The barrel of an electric cylinder guides the piston and carries the limit switches. 360 a year, which justifies a tool for this part.

Heights from the lower end:

- Piston: 77 mm long, Ø43, with a slit PTFE band of Ø43.95. Stroke 150 mm and 5 mm of overrun each way, between 3 mm bumpers.
- The bumpers sit on end pieces with Ø44.95 spigots, 3 mm long below and 8 mm above. Each is held by four M5 screws on a 42 mm square that reach 15.5 mm in.
- Two magnetic switches, 4.8 × 4.7 × 25 mm, must be adjustable along the barrel and lie close to the piston's magnet.
- An M8×1 plug with a Ø10 collar at 138 mm, for greasing.
- Half of the cylinders take the same barrel end for end, with the plug at 116 mm, so each end must fit either end piece.
- M5 breathers with Ø9 collars near both ends.
- If the piston runs into the upper end, it pulls on both ends with 4.1 kN. When the rod pulls, the lower end piece pushes up on the barrel with up to 4.1 kN, which its screws take back. The side force is 100 N.

Bore, screw cores and switch slots all run the full length, so one extruded section in 6063 gives them at once. It is 56 mm square.

The length is a sum: piston 77, stroke 150, overrun 10, bumpers 6 and spigots 11 make 254 mm.

The switch slots are 5 mm deep and stand 11 mm off the middle of their side. In the middle they would leave 1 mm to the 44 mm bore; here it is 2.4 mm, and 1.9 mm at the registers.

Each end is bored to a Ø45 register. From there a 30° ramp leads into the bore and closes the slit band as the piston goes in. The ports are drilled and tapped before the bore is finished, so no burr is left to cut the band.

The screw cores are tapped M5, 18 mm deep. At worst each screw takes a quarter of 4.1 kN, about 72 MPa. Clear anodising finishes it.

The model, in CadQuery:

```python
"""Barrel."""

from math import radians, tan
import cadquery as cq

LEAD_IN = 0.5       # chamfer at the mouth of each register
PITCH = {3: 0.5, 4: 0.7, 5: 0.8, 6: 1}
BARREL_W, BARREL_L, BARREL_R, TIE_SQUARE, TIE_DEPTH = 56, 254, 5, 42, 18
BARREL_BORE, REGISTER_D, REGISTER_L = 44, 45, 8.5
RAMP_ANGLE = 30  # from each register into the bore: it closes the guide band as the piston goes in
FLUTE_AT, FLUTE_W, FLUTE_DEPTH, PANEL_W = 13, 9, 0.8, 35
SLOT_X, SLOT_MOUTH, SLOT_W, SLOT_LIP, SLOT_DEPTH = 11, 5, 6.6, 1.5, 5
BREATHERS = (18, BARREL_L - 18)
PORT_D = 9.5
PORT_SINK = 2
GREASE_PORT = 138
GREASE_PORT_D = 10.5
GREASE_THREAD = 8


def flute(width):
    """A full-length cutter with 45 degree sides, in the middle of the -y face."""
    x, y = width / 2, -BARREL_W / 2
    return (
        cq.Workplane("XY")
        .polyline([(-x, y), (x, y), (x - FLUTE_DEPTH, y + FLUTE_DEPTH), (-x + FLUTE_DEPTH, y + FLUTE_DEPTH)])
        .close()
        .extrude(BARREL_L)
    )


def bore():
    """The bore with a register, its lead-in and its ramp at each end."""
    r, register_r = BARREL_BORE / 2, REGISTER_D / 2
    ramp_end = REGISTER_L + (register_r - r) / tan(radians(RAMP_ANGLE))
    lower = [(register_r + LEAD_IN, 0), (register_r, LEAD_IN), (register_r, REGISTER_L), (r, ramp_end)]
    upper = [(x, BARREL_L - z) for x, z in reversed(lower)]
    return (
        cq.Workplane("XZ")
        .polyline([(0, 0)] + lower + upper + [(0, BARREL_L)])
        .close()
        .revolve(360, (0, 0), (0, 1))
    )


def barrel_section():
    """Grease port toward -y, switch slots toward +y."""
    half = BARREL_W / 2
    body = cq.Workplane("XY").rect(BARREL_W, BARREL_W).extrude(BARREL_L).edges("|Z").fillet(BARREL_R)
    for x in (-FLUTE_AT, FLUTE_AT):
        body = body.cut(flute(FLUTE_W).translate((x, 0, 0)))
    for angle in (90, 270):  # one wide sunk panel in each flank
        body = body.cut(flute(PANEL_W).rotate((0, 0, 0), (0, 0, 1), angle))

    slot_h = SLOT_DEPTH - SLOT_LIP
    for x in (-SLOT_X, SLOT_X):
        mouth = cq.Workplane("XY").center(x, half).rect(SLOT_MOUTH, 2 * SLOT_DEPTH).extrude(BARREL_L)
        slot = (
            cq.Workplane("XY")
            .center(x, half - SLOT_LIP - slot_h / 2)
            .rect(SLOT_W, slot_h)
            .extrude(BARREL_L)
            .edges("|Z")
            .fillet(0.5)
        )
        body = body.cut(mouth).cut(slot)
    return body


barrel = barrel_section().cut(bore())

# tie screws
barrel = (
    barrel.copyWorkplane(cq.Workplane("XY", origin=(0, 0, BARREL_L)))
    .rarray(TIE_SQUARE, TIE_SQUARE, 2, 2)
    .cboreHole(5 - PITCH[5], 5, TIE_DEPTH)
)
barrel = barrel.cut(
    cq.Workplane("XY").rarray(TIE_SQUARE, TIE_SQUARE, 2, 2).circle(5 / 2).extrude(TIE_DEPTH)
)

# breathers and grease port
port_face = cq.Workplane("XZ", origin=(0, -BARREL_W / 2, 0))
barrel = (
    barrel.copyWorkplane(port_face)
    .pushPoints([(0, z) for z in BREATHERS])
    .cboreHole(5, PORT_D, PORT_SINK, depth=BARREL_W / 2)
)
barrel = (
    barrel.copyWorkplane(port_face)
    .pushPoints([(0, GREASE_PORT)])
    .cboreHole(GREASE_THREAD, GREASE_PORT_D, PORT_SINK, depth=BARREL_W / 2)
)

result = barrel
```
